In a storage server, twelve drive carriers stand in a row just behind the front panel. Each has a sprung nose that must catch under a fixed edge.

Datum: chassis centre line x = 0, front face y = 0, underside z = 0, in mm.

- Noses are 10 wide, centred at x = ±57.5, ±86, ±114.5, ±143, ±171.5 and ±200. Their flat tops are at z = 166.5; where they enter the part they reach down to z = 163.4.
- Nose tips reach y = 1.2. The carriers' front faces slide down at y = 2.8, and nothing may touch them.
- The front panel's inner face is at y = 1. It has 3.1 mm holes at z = 149, x = -152, -66, 77 and 163, and at x = 0, z = 150.5 and 160.
- Its air slots end at z = 142.5 and stay open.
- Room: 429.6 wide inside the chassis, up to z = 170.
- Each nose may pull upward with 50 N.
- 2,000 a year.

Twelve catches in one line suggest one flat strip, laser-cut from 1.5 mm galvanised steel. That thickness fills y = 1 to 2.5. It leaves the carriers 0.3 mm and keeps the nose tips 0.2 mm short of the panel.

Each window is 12 x 4 mm, which gives the 10 mm nose 1 mm at each side. Its top edge is at 167.1, so a nose has 0.6 mm to spring under it. The lip above is 2.9 mm high. Under 50 N it sees (50 x 12 / 8) / (1.5 x 2.9² / 6) = 36 MPa.

The strip is 428.6 mm long and 26.5 mm high. Its lower edge at 143.5 clears the air slots. The four outer rivet holes are countersunk on the carriers' side, because a raised head would not fit in 0.3 mm. The two at the centre line lie between the carrier banks and stay plain.

The part in FreeCAD (millimetres):

```python
"""Latch strip."""

import FreeCAD as App
import Part
from FreeCAD import Vector

HEIGHT = 170
T = 1
TUB_T = 1.2
TUB_X = 216
INSIDE_X = TUB_X - TUB_T
RIVET_HOLE = 3.1
CATCH_PLAY = 0.6  # over every latch when its unit is home
SIDES = (1, -1)
PITCH = 28.5
FRONT_BANK = 128.75
LATCH_STRIP_T = 1.5
IN_BANK = [(n - 2.5) * PITCH for n in range(6)]
BAYS = [s * FRONT_BANK + dx for s in SIDES[::-1] for dx in IN_BANK]
NOSE_W = 10
NOSE_Z = -3.5
STRIP_RIVETS, NOSE_RIVETS = [(x, 149) for x in (-152, -66, 77, 163)], [(0, 160), (0, 150.5)]
RIVET_SINK = 4.9

back = T + LATCH_STRIP_T


def rounded_plate(x, z, width, height, radius):
    plate = Part.makeBox(width, LATCH_STRIP_T, height, Vector(x - width / 2, T, z - height / 2))
    corners = [e for e in plate.Edges if e.BoundBox.YLength > LATCH_STRIP_T / 2]
    return plate.makeFillet(radius, corners)


latch_windows = [
    rounded_plate(x, HEIGHT + NOSE_Z + CATCH_PLAY - 2, NOSE_W + 2, 4, 0.6) for x in BAYS
]

strip = rounded_plate(0, HEIGHT - 13.25, 2 * INSIDE_X - 1, 26.5, 1)
strip = strip.cut(Part.makeCompound(latch_windows))

# the rivets go in from the back face
inward = Vector(0, -1, 0)
for x, z in STRIP_RIVETS + NOSE_RIVETS:
    strip = strip.cut(Part.makeCylinder(RIVET_HOLE / 2, LATCH_STRIP_T, Vector(x, back, z), inward))
for x, z in STRIP_RIVETS:
    # 90 degree countersink
    strip = strip.cut(Part.makeCone(RIVET_SINK / 2, 0, RIVET_SINK / 2, Vector(x, back, z), inward))

result = strip
Part.show(result)
```
